- Fixed axle for the middle one of three spur gears in a row, in the gear case of a robot's wrist.
- Heights count from the case's floor.
- The floor is 19 mm of aluminium, with a 16 H7 hole right through.
- The gear runs from 2 to 16 on a 15 × 32 × 9 ball bearing, which lies from 5 to 14. The inner ring stands still, must be clamped, and has to slide on by hand.
- The lid is at 25.
- Both neighbours push the gear the same way: up to 2.5 kN, square to the pin.
- Grease all round.
- One per arm, 200 a year.

The pin is a short cantilever, so its foot takes the load. The force acts at the bearing's middle, 9.5 mm above the floor, and bends the 16 mm foot with 2,500 × 9.5 = 23,800 N mm. That is about 60 MPa, low for 42CrMo4.

The foot is ground to 16.04 and pressed 18 mm into the floor, stopping 1 mm short of the far side so that nothing stands out. A 20 mm collar, 5 high, rests on the floor and sets the bearing's height.

The journal is ground to 14.98, so the inner ring slides on. It ends 0.5 mm below the ring's top face. A washer under an M5 screw therefore bears on the ring and clamps it to the collar. The thread is 12 mm deep, and the screw's head stays well under the lid.

All of it is turned from both ends of a bar.

The part in FreeCAD (millimetres):

```python
"""Idler pin. The case's floor is at z = 95, and the lid lies toward +Z."""

import math
import FreeCAD as App
import Part
from FreeCAD import Vector

LEAD = 1  # lead-in of seats and spigots
PLAY = 0.04  # off a spigot or shaft that slips into an H7 bore
PRESS = 0.04  # on a ground pin that is pressed into its hole
PITCH = {3: 0.5, 4: 0.7, 5: 0.8, 6: 1, 8: 1.25, 10: 1.5, 12: 1.75, 16: 2, 20: 2.5}
TAP_DRILL = {3: 2.5, 4: 3.3, 5: 4.2, 6: 5, 8: 6.8, 10: 8.5, 12: 10.2, 16: 14, 20: 17.5}
BEARING = {6002: (15, 32, 9), 6202: (15, 35, 11), 6907: (35, 55, 10), 6010: (50, 80, 16), 30202: (15, 35, 11.75)}
DRILL_POINT = 140

TRAIN_PLANE = 97
CASE_SEAT = 76
CASE_FLOOR = 95
IDLER_FOOT = 16


def turn(corners):
    """Revolves (diameter, height) corners about Z. A third number chamfers its corner."""
    at = [Vector(c[0] / 2, 0, c[1]) for c in corners]
    points = []
    for i, corner in enumerate(corners):
        if len(corner) > 2:
            for neighbour in (at[i - 1], at[(i + 1) % len(at)]):
                points.append(at[i] + (neighbour - at[i]).normalize() * corner[2])
        else:
            points.append(at[i])
    half = Part.Face(Part.makePolygon(points + points[:1]))
    return half.revolve(Vector(0, 0, 0), Vector(0, 0, 1), 360)


def tapped(m, depth):
    """A blind tapped hole that enters at the origin, against Z."""
    core, deep = TAP_DRILL[m], depth + 3 * PITCH[m]
    point = core / 2 / math.tan(math.radians(DRILL_POINT / 2))
    return turn([(0, 0), (m, 0), (m, -depth), (core, -depth), (core, -deep), (0, -deep - point)])


PILOT_JOURNAL = 15 - PLAY / 2
IDLER_BEARING_AT = TRAIN_PLANE + 3
IDLER_PIN_END = IDLER_BEARING_AT + BEARING[6002][2] - 0.5

foot, journal = IDLER_FOOT + PRESS, PILOT_JOURNAL
pin = turn([
    (0, CASE_SEAT + 1),
    (foot, CASE_SEAT + 1, LEAD),
    (foot, CASE_FLOOR),
    (20, CASE_FLOOR),
    (20, IDLER_BEARING_AT),
    (journal, IDLER_BEARING_AT),
    (journal, IDLER_PIN_END, 0.5),
    (0, IDLER_PIN_END),
])
pin = pin.cut(tapped(5, 12).translated(Vector(0, 0, IDLER_PIN_END)))

result = pin
Part.show(result)
```
